- A 116 kg robot cart, with 300 N of crates, is raised 9.5 mm on castors so that one person can wheel it away. This part is the cross shaft that swings two of the castors down.
- Positions are from the cart's centre plane. Steel end plates close it off at 303.8 mm left and 307.8 mm right. The cart's pivots lie just outside them, about 321 mm out.
- Two steel castor arms, 50 mm wide, join its side at ±275 mm.
- Each castor carries up to 500 N, 132 mm from the shaft's axis.
- Only the right end plate is held against turning.
- The smaller end plate offers a face 33 mm square.
- 60 a year, in wet surroundings.

The left castor's load has to travel the whole length to the right end, so torsion decides the section. A closed tube is far stiffer in twist than an open channel of the same weight, and flat sides let the castor arms butt on without shaping.

I take square S235 tube, 25 x 25 x 1.5 mm, sawn to 611.6 mm between the end plates. It leaves a 4 mm ledge all round for the end welds.

The worst place is between the right arm and the right plate, where both castors' torque meets: 2 x 500 N x 0.132 m = 132 N m. With an enclosed area of about 550 mm², the shear stress is 80 MPa. Bending adds 500 N x 46 mm = 23 N m, or 23 MPa. Combined, that is about 140 MPa against 235 MPa.

The left castor's 66 N m twists the tube by about 1.3°, so that castor gives way by some 3 mm of the 9.5 mm lift. I accept that for the low weight.

CAD program (CadQuery, mm):

```python
"""Rocker tube."""

import cadquery as cq

TUBE = 30
PLATE = 8
RAIL_X = 340
ROCKER = 25
ROCKER_WALL = 1.5
ROCKER_R = 2.5
LUG_X = RAIL_X - TUBE / 2 - PLATE
PIVOT_BUSH = (12.1, 14, 20, 1)
CRANK_X = LUG_X - PIVOT_BUSH[3] - 0.2 - PLATE
PIVOT_SHIMS = 4  # picked from 1 to 7 on each cart, for the welded frame's +-3
ROCKER_END_X = PIVOT_SHIMS - CRANK_X


def side(x):
    """An upright plane at x with sketch axes y and z; it faces +x."""
    return cq.Workplane("YZ", origin=(x, 0, 0))


def make_rocker_tube():
    length = CRANK_X - ROCKER_END_X
    bore = ROCKER - 2 * ROCKER_WALL
    outer = side(ROCKER_END_X).rect(ROCKER, ROCKER).extrude(length).edges("|X").fillet(ROCKER_R)
    inner = side(ROCKER_END_X).rect(bore, bore).extrude(length).edges("|X").fillet(ROCKER_R - ROCKER_WALL)
    return outer.cut(inner)


result = make_rocker_tube()
```
